- Drives one side of a station-keeping craft, ahead and astern about equally often. Ahead is clockwise, seen from astern.
- Datum: the axis, y forward from the blades' plane.
- It fits over a steel rotor of 36 mm outside diameter, from y = −15 forward, with two M3 threads at x = ±10 in its aft face.
- The rotor has four 4.5 mm flushing holes at 10.5 mm radius, 60 degrees to either side of the threads. They must stay open.
- The duct's throat is 84 mm across. Fixed 40 mm bodies lie ahead of y = 16 and aft of y = −22.
- Goal: 60 N at 3,600 rpm with 0.6 N m.
- Seawater, sand and weed.
- 60 a year.

The hub is a cup 40 mm across, flush with the bodies ahead and aft. Blades reach 41 mm radius, which leaves 1 mm to the throat. Through the 40 cm² between hub and tip, 60 N needs a jet of 3.8 m/s. A pitch of 70 mm at 60 turns a second gives 4.2 m/s, so there is some room for slip.

The three blades have a section that is the same from both edges, because astern counts as much as ahead. They thin from about 4 mm at the root to 2 mm at the tip, with 0.8 mm edges that print soundly.

The cup slides over the rotor with 0.15 mm all round. Its 3.5 mm floor takes the two screws, and 5 mm holes keep the flushing path open. Sintered nylon needs no tool for the twisted blades. It is built with the axis upright.

The model, in build123d:

```python
"""Right propeller."""

import functools
from math import atan, cos, degrees, pi, radians, sin
from build123d import *

SIDES = (-1, 1)  # x runs across to starboard, y forward, z up
POD_R = 20
BASE_AFT = 16
BELL_D = 36
BELL_AFT = -15
FLUSH_D, FLUSH_R, FLUSH_TURNS = 4.5, 10.5, (60, 120, 240, 300)  # holes through bell and propeller, between the screws: the wash drives water through the motor's gap
PROP_R, PROP_PITCH, PROP_BLADES, BLADE_TURN, BLADE_EDGE, PROP_END, PROP_SCREW_X = 41, 70, 3, 45, 0.8, 3.5, 10


def facing(point, way):
    """A place at point whose z looks along way."""
    return Plane(point, z_dir=way).location


def turned(points, axis=Axis.Z):
    """A solid of revolution from (radius, length) points."""
    with BuildPart() as solid:
        with BuildSketch(Plane.XZ if axis == Axis.Z else Plane.XY):
            Polygon(*points, align=None)
        revolve(axis=axis)
    return solid.part


def ring(inner, outer, low, high, axis=Axis.Z):
    return turned([(inner / 2, low), (outer / 2, low), (outer / 2, high), (inner / 2, high)], axis)


def along_y(x, y, z, way=1):
    return facing((x, y, z), (0, way, 0))


FLUSH_HOLES = [(FLUSH_R * cos(radians(a)), FLUSH_R * sin(radians(a))) for a in FLUSH_TURNS]


@functools.cache
def make_right_propeller():
    """Three blades on a cup that slides over the bell: 50 N at 3,300 rpm and 0.5 N m, 60 N at 3,600 rpm and 0.6 N m"""
    with BuildPart() as blade:
        for radius, chord, thick in ((POD_R - 4, 22, 4), (26, 31, 3.4), (34, 37, 2.8), (PROP_R + 1, 31, 2)):
            with BuildSketch(Plane.XY.offset(radius).rotated((0, 0, degrees(atan(PROP_PITCH / (2 * pi * radius)))))):
                with BuildLine():  # the same ahead and astern
                    for s in SIDES:
                        ThreePointArc((-chord / 2, s * BLADE_EDGE / 2), (0, s * thick / 2), (chord / 2, s * BLADE_EDGE / 2))
                        Line((s * chord / 2, -BLADE_EDGE / 2), (s * chord / 2, BLADE_EDGE / 2))
                make_face()
        loft()
        add(ring(0, 2 * PROP_R, -BASE_AFT, BASE_AFT, Axis.Y), mode=Mode.INTERSECT)
    with BuildPart() as propeller:
        add(ring(0, 2 * POD_R, BELL_AFT - PROP_END, BASE_AFT - 1, Axis.Y))
        with Locations([Rot(0, BLADE_TURN + 360 / PROP_BLADES * k, 0) for k in range(PROP_BLADES)]):
            add(blade.part)
        add(turned([(0, BELL_AFT), (BELL_D / 2 + 0.15, BELL_AFT), (BELL_D / 2 + 0.15, BASE_AFT - 2), (BELL_D / 2 + 0.95, BASE_AFT), (0, BASE_AFT)], Axis.Y), mode=Mode.SUBTRACT)
        with Locations([along_y(s * PROP_SCREW_X, BELL_AFT, 0) for s in SIDES]):
            Hole(1.7, 2 * PROP_END)
        with Locations([along_y(x, BELL_AFT, z) for x, z in FLUSH_HOLES]):
            Hole(FLUSH_D / 2 + 0.25, 2 * PROP_END)
    return propeller.part


result = make_right_propeller()
```
